You're designing the magnet body of a spring-applied holding brake; 6,000 a year. Datum: shaft axis, z = 0 on the face that bears on the motor's housing. The pole face is at z = 20.

- Housing: a 32 mm bore, 1.8 deep, centres the body. Three M3 threads lie on a 59 mm circle at 0, 120 and 240°. A 2 mm spring pin, driven 4 deep into the body, clocks it at radius 18.5, 0°. The room is 67 mm across.
- Coil: potted, 40.8 inside, 51.8 outside, 15.3 long. Its two 1.4 mm wires leave sideways at 146°, in a 3.6 mm bush.
- Spacers: three, on the same circle at 60, 180 and 300°, with 3.96 mm spigots 1.2 long and M2.5 screws.
- Springs: six, 5 mm across and 16 long when fitted, 324 N in all. They push on an armature 0.12 mm off the pole face, which has open notches up to 6.2 mm wide at the screws and spacers.

A 28 mm bearing must pass through the middle.

The body has to carry flux round the coil, so it is soft iron powder, pressed with its coil pocket and sintered. That saves turning a deep ring groove. The back is turned, the holes are drilled and the poles ground flat.

It is 66 mm outside with a 29 mm bore for the bearing. The pocket runs from 40.6 to 52 mm and is 16 deep, which leaves 4 mm of iron behind the coil. A pilot of 31.96 mm, 1.5 long, centres the body.

The outer pole is 7 mm wide, and its middle lies on the 59 mm circle, so the twelve holes for screws, springs and spacers go there. The spring pockets, 5.3 mm, sit 20° to either side of each spacer, clear of the armature's notches. They leave only 0.85 mm of wall on each side, which is the price of keeping the springs out of the inner pole. They are 15.88 deep: the fitted spring less the 0.12 mm gap.

The model, in CadQuery:

```python
"""Brake body."""

import math
import cadquery as cq

M3_CLEAR = 3.4
PLATE_TAP = 8
M2_5 = (2.5, 0.45, 1.15)  # diameter, pitch, and how much deeper the drill's point goes
DOWEL_D = 2
DOWEL_IN = 4
DOWEL_SEAT = DOWEL_IN + 1
BRAKE_DOWEL = (18.5, 0)
PILOT_D = 32
PILOT_PLAY = 0.04
BRAKE_D = 66
BRAKE_BORE = 29
BRAKE_L = 20
BRAKE_PILOT_L = 1.5
COIL_ID, COIL_OD, COIL_DEEP = 40.6, 52, 16
BRAKE_PCD, BRAKE_ANGLES, SPACER_ANGLES, SPRING_ANGLES = 59, (0, 120, 240), (60, 180, 300), (40, 80, 160, 200, 280, 320)
SPRING_FITTED = 16
SPRING_POCKET = 5.3
AIR_GAP = 0.12
SPACER_SEAT_D = 4
SPACER_SEAT_L = 1.5
LEAD_HOLE, LEAD_ANGLE, LEAD_Z = 3.6, 146, 10


def polar(radius, angle):
    return radius * math.cos(math.radians(angle)), radius * math.sin(math.radians(angle))


def turned(corners):
    """A half section (r, z), revolved about z."""
    return cq.Workplane("XZ").polyline(corners).close().revolve(360, (0, 0), (0, 1))


def tapped_hole(depth, thread, sink=0.3):
    """The half section of a blind tapped hole, from its mouth at z = 0 down to the drill's point."""
    d, pitch, further = thread
    r, core = d / 2, (d - pitch) / 2
    return [(r + 0.3, 0), (r, -sink), (r, -depth), (core, -depth), (core, core * math.tan(math.radians(20)) - depth - further), (0, -depth - further)]


PILOT_R = (PILOT_D - PILOT_PLAY) / 2
POCKET_DEEP = SPRING_FITTED - AIR_GAP
BRAKE_BACK = [(PILOT_R - 0.3, -BRAKE_PILOT_L), (PILOT_R, 0.3 - BRAKE_PILOT_L), (PILOT_R, 0), (BRAKE_D / 2 - 0.5, 0), (BRAKE_D / 2, 0.5)]

body = (
    turned([(BRAKE_BORE / 2, -BRAKE_PILOT_L), *BRAKE_BACK, (BRAKE_D / 2, BRAKE_L), (BRAKE_BORE / 2, BRAKE_L)])
    .faces(">Z")
    .workplane(origin=(0, 0, 0))
    .circle(COIL_OD / 2)
    .circle(COIL_ID / 2)
    .cutBlind(-COIL_DEEP)
    .pushPoints([polar(BRAKE_PCD / 2, a) for a in BRAKE_ANGLES])
    .hole(M3_CLEAR)
    .pushPoints([polar(BRAKE_PCD / 2, a) for a in SPRING_ANGLES])
    .hole(SPRING_POCKET, POCKET_DEEP)
    .pushPoints([polar(BRAKE_PCD / 2, a) for a in SPACER_ANGLES])
    .cskHole(SPACER_SEAT_D, SPACER_SEAT_D + 0.4, 90, SPACER_SEAT_L)
)

tapped = turned([(0, 0), *tapped_hole(PLATE_TAP, M2_5)])
for a in SPACER_ANGLES:
    body = body.cut(tapped.translate((*polar(BRAKE_PCD / 2, a), BRAKE_L)))

# a blind hole that ends in the drill's point
dowel_hole = turned([(0, 0), (DOWEL_D / 2, 0), (DOWEL_D / 2, DOWEL_SEAT), (0, DOWEL_SEAT + 0.3 * DOWEL_D)])
body = body.cut(dowel_hole.translate((*BRAKE_DOWEL, 0)))

lead_plane = cq.Plane(origin=(*polar(BRAKE_D / 2, LEAD_ANGLE), LEAD_Z), xDir=(0, 0, 1), normal=(*polar(-1, LEAD_ANGLE), 0))
lead_hole = cq.Workplane(lead_plane).circle(LEAD_HOLE / 2).extrude((BRAKE_D - COIL_OD) / 2 + 1)

result = body.cut(lead_hole)
```
